An installer lays eight wires in this piece, trims them and puts it on the back of a network socket. Two levers then push it 2.2 mm forward, and it drives all the wires into their contacts at once, with 160 N. Datum: middle of the socket's front face, y rearward, z up, mm.

It slides over two rows of towers, 3.5 thick, centred at z ±5.25, with tops at y 22.1. Wire ways 1.4 wide cross them at x ±1.3 and ±3.9. In them stand contacts 0.4 thick, at x -3.9 and 1.3 (z 4.85, -5.65) and x -1.3 and 3.9 (z 5.65, -4.85). A wire 1 thick must end centred at y 19.9; some are up to 1.4.

Between the rows, side walls stand at |x| 5.85, and a key at x -6 to -4.5, 1.6 high, tells the right way round. The levers bear at y 23.3 and leave an 11.8 circle free behind it up to y 26.3. The cable is up to 9 across. V-0, 20 uses, 1,000,000 a year.

Each wire must be held on both sides of its contact and pushed close beside it. I mould the cap in PC V-0, with the rails in the core and the plate and collar in the cavity.

An inner and an outer rail, 1.1 thick, straddle each row of towers with 0.1 of play a side. Their notches narrow from 1.4 to 0.8, so they pinch thin and thick wires alike. Between the rails a stuffer 1.1 wide enters each 1.4 wire way. It is split by 0.8 to pass the 0.4 contact, and it ends at y 20.4, which puts a 1 mm wire's centre at 19.9.

The plate is 1.2 thick and ends at y 23.3, where the levers push. Its top and bottom rear edges are rounded to 1 because the levers swing in over them.

The inner rails run between the side walls and keep the cap straight. A peg on the side away from the key hits it if the cap is turned round. A collar, 9 inside and 11.4 outside, takes the jacket.

The model, in CadQuery:

```python
"""Lacing cap."""

import math
import cadquery as cq

DRAFT = 0.5
WALL = 1.2
PLAY = 0.1
HOUSING_L = 16.6
CABLE_D = 9
IDC_PITCH = 2.6
IDC_ROW = 5.25
IDC_STAGGER = 0.4
IDC_W = 3
IDC_T = 0.4
TOWER_T = 3.5
TOWER_TOP = 22.1
WIRE_D = 1
WIRE_MAX = 1.4
WIRE_Y = 19.9
ARM_X = 5.9
KEY_W = 1.6
BASE_Y = HOUSING_L + PLAY
STUFFER_Y = WIRE_Y + WIRE_D / 2
CAP_W = 14.2
RAIL_H = 3.4
RAIL_T = 1.1
COLLAR_H = 3
NOTCH_W = 0.8
STUFFER_W = 1.1
CAP_BACK, COLLAR_R = TOWER_TOP + WALL, CABLE_D / 2 + WALL
IDC_X = [(k - 1.5) * IDC_PITCH for k in range(4)]
IDC_PLACES = [(x, row - IDC_STAGGER * (-1) ** k) for row in (-IDC_ROW, IDC_ROW) for k, x in enumerate(IDC_X)]


def span(size, middle=0):
    return middle - size / 2, middle + size / 2


def block(x, y, z):
    """A box between the limits x, y and z, drafted so that it narrows towards the front (-Y)."""
    return (
        cq.Workplane("XZ", origin=(sum(x) / 2, y[1], sum(z) / 2))
        .rect(x[1] - x[0], z[1] - z[0])
        .extrude(y[1] - y[0], taper=DRAFT)
    )


inner, outer = span(TOWER_T + 2 * (PLAY + RAIL_T), IDC_ROW)
rails, guide = (TOWER_TOP - RAIL_H, TOWER_TOP), ARM_X - 1.5 * PLAY
back = cq.Workplane("XZ", origin=(0, CAP_BACK, 0))

# Plate, with rounded shoulders for the levers
cap = back.rect(CAP_W, 2 * outer).extrude(WALL).edges("|X and >Y").fillet(1)

# An inner and an outer rail astride each row of towers, with tapered notches that pinch thin and thick wires
for rail in (
    block(span(CAP_W), rails, (outer - RAIL_T, outer)),
    block(span(2 * guide), rails, (inner, inner + RAIL_T)),
):
    cap = cap.union(rail).union(rail.mirror("XY"))
for x in IDC_X:
    notch = (
        cq.Workplane("XY", origin=(x, rails[0], 0))
        .polyline([
            (WIRE_MAX / 2, 0),
            (NOTCH_W / 2, WIRE_Y - rails[0]),
            (NOTCH_W / 2, STUFFER_Y - rails[0]),
            (-NOTCH_W / 2, STUFFER_Y - rails[0]),
            (-NOTCH_W / 2, WIRE_Y - rails[0]),
            (-WIRE_MAX / 2, 0),
        ])
        .close()
        .extrude(outer, both=True)
    )
    cap = cap.cut(notch)

# Stuffers that push each wire home on both faces of its blade
for x, z in IDC_PLACES:
    stuffer = block(span(STUFFER_W, x), (STUFFER_Y, TOWER_TOP), span(TOWER_T + RAIL_T, math.copysign(IDC_ROW, z)))
    blade = (
        cq.Workplane("XZ", origin=(x, TOWER_TOP, z))
        .rect(IDC_W, IDC_T + 4 * PLAY)
        .extrude(TOWER_TOP - BASE_Y)
    )
    cap = cap.union(stuffer.cut(blade))

# Peg that meets the key if the cap is the wrong way round
cap = cap.union(block((guide - WALL, guide), rails, span(KEY_W)))

# Collar for the cable's jacket, and the way through for its pairs
cap = cap.union(back.circle(COLLAR_R).circle(CABLE_D / 2).extrude(-COLLAR_H))
cap = cap.cut(back.slot2D(CABLE_D - 1, 2 * (inner - PLAY)).extrude(WALL))

result = cap
```
